The camera head of a pipe crawler rises on a parallelogram, and this is the lower bar on each side, which keeps the head upright. Its two pivots are 258.0 mm apart, exactly as on the upper arm. Each pivot runs in a flanged plastic bush, 8 mm outside and pressed 6 mm deep. With the lift folded, the pivot lines of arm and bar are 16.7 mm apart, and the arm's tip, of 8 mm radius, lies in the same plane as the bar. Normal work pushes the bar endwise with about 135 N, and setting the crawler on its nose with 1.4 kN. It gets wet and gritty. Make it for 300 pieces a year.

The nose load settles the section, because the bar is long and in compression. In 6061-T6 at 14 x 6 mm, the weak axis has I = 14 x 6^3 / 12 = 252 mm4, and the bar buckles at pi^2 x 69,000 x 252 / 258^2 = 2.6 kN, 1.8 times the load.

It can't be much wider. Folded, the arm's tip leaves 16.7 - 8 = 8.7 mm above the pivot line, and the bar takes 7 of it. The 6 mm thickness also suits the bushes' length.

The bar is straight with round ends, milled from flat bar. Both 8 mm eyes are reamed in one set-up, since any difference in length from the arm would tip the camera. Edges are chamfered 0.5 mm for the hands that grab it, and the piece is anodised.

CAD program (OpenSCAD, mm):

```openscad
// Link.

$fn = 96;

REACH = [258, -2];
TIP_T = 6;
LINK_W = 14;
BUSH_D = 8;
CHAMFER = 0.5;
eps = 0.01;

LINK_L = norm(REACH);

// A round end with both rims chamfered.
module link_end() {
    rotate_extrude()
        polygon([
            [0, 0],
            [LINK_W / 2 - CHAMFER, 0],
            [LINK_W / 2, CHAMFER],
            [LINK_W / 2, TIP_T - CHAMFER],
            [LINK_W / 2 - CHAMFER, TIP_T],
            [0, TIP_T]
        ]);
}

difference() {
    hull()
        for (x = [0, LINK_L])
            translate([x, 0, 0])
                link_end();

    for (x = [0, LINK_L])
        translate([x, 0, -eps])
            cylinder(d = BUSH_D, h = TIP_T + 2 * eps);
}
```
